- Closes the rod end of an air cylinder and holds the rod's seal and bearing.
- Datum: the circlip's inner face, z = 0, inward positive.
- Housing: 28 mm mouth to z 0.8, a 20° ramp, then a 27 mm seat from z 2.2 to 19. A 6 mm air passage opens into the seat at z 15.6, and its air must reach the piston.
- The piston comes no nearer than z 23.
- Rod: 10 mm. Bought seal 10 x 16 x 4 with a wiper lip; bought bush 10 x 16 x 10 with a 22 x 3 flange.
- O-ring 24 x 1.5 seals against the seat.
- Pressure 10 bar: 494 N outward on the circlip.
- Needed: 3,000 a year, two for each slide.

Rod seal, bearing and outside must share one axis, so I turn rim, neck and inner seat in one chucking from 6061-T6, then anodise.

The rod seal is stiff and would suffer if folded into a closed groove. Instead, a plain 16 mm seat is open from inside: the seal goes straight in against a 2 mm lip, and the pressed bush closes its space at 4.2 mm. With 7 mm of bush shank behind that, the cap is 13.2 mm long. The flange then ends at z = 16.2, well short of the piston.

Outside, a 26.95 mm body carries the O-ring in a groove from z = 2.5 to 4.5, clear of the air passage. Behind it the neck drops to 22 mm, leaving a 2.5 mm ring for air to flow round. A 27.8 mm rim bears on the circlip and stops on the ramp.

The part in CadQuery (millimetres):

```python
"""Front cap."""

import math
import cadquery as cq

RAMP = math.radians(20)  # lead-in wherever a seal is squeezed into a bore
MOUTH_D = 28
SEAT_D = 27
CAP_D, CAP_LEAD = SEAT_D - 0.05, 0.3
RIM_D, RIM_L, CAP_BODY_L = MOUTH_D - 0.2, 1, 5.5  # the rim stops on the first ramp
ORING_ROOT, ORING_GROOVE, ORING_AT = 24.7, 2, 2.5  # it stops short of the cross passages
WIPER_D, WIPER_L = 13, 2
ROD_SEAL_D = 16
ROD_SEAL_GROOVE = 4.2
ROD_SEAL_MOUTH = 17
BUSH_L, BUSH_FLANGE_D, BUSH_FLANGE_T = 10, 22, 3  # ISO 2795 flanged bush 10 x 16 x 10
FRONT_CAP_L = WIPER_L + ROD_SEAL_GROOVE + BUSH_L - BUSH_FLANGE_T
NECK_D = BUSH_FLANGE_D  # air passes round the front cap's neck


def ramp_length(wide, narrow):
    return (wide - narrow) / 2 / math.tan(RAMP)


def half_section(points):
    """The half section of a round piece about z, through (diameter, z) points."""
    return cq.Workplane("XZ").polyline([(d / 2, z) for d, z in points]).close()


def ring(outer, inner, z, width):
    """The half section of a plain ring or groove."""
    return half_section([(inner, z), (outer, z), (outer, z + width), (inner, z + width)])


def cap_outline():
    """(diameter, z) of the cap's outside, from the outer face: rim, cone and body."""
    return [(RIM_D - 2 * CAP_LEAD, 0), (RIM_D, CAP_LEAD), (RIM_D, RIM_L), (CAP_D, RIM_L + ramp_length(RIM_D, CAP_D)),
            (CAP_D, CAP_BODY_L - CAP_LEAD), (CAP_D - 2 * CAP_LEAD, CAP_BODY_L)]


mouth = FRONT_CAP_L - ramp_length(ROD_SEAL_MOUTH, ROD_SEAL_D)
cap = half_section([(WIPER_D, 0), *cap_outline(), (NECK_D, CAP_BODY_L),
                    (NECK_D, FRONT_CAP_L - CAP_LEAD), (NECK_D - 2 * CAP_LEAD, FRONT_CAP_L),
                    (ROD_SEAL_MOUTH, FRONT_CAP_L), (ROD_SEAL_D, mouth), (ROD_SEAL_D, WIPER_L),
                    (WIPER_D, WIPER_L)]).revolve(360, (0, 0), (0, 1))
groove = ring(MOUTH_D, ORING_ROOT, ORING_AT, ORING_GROOVE).revolve(360, (0, 0), (0, 1))

result = cap.cut(groove)
```
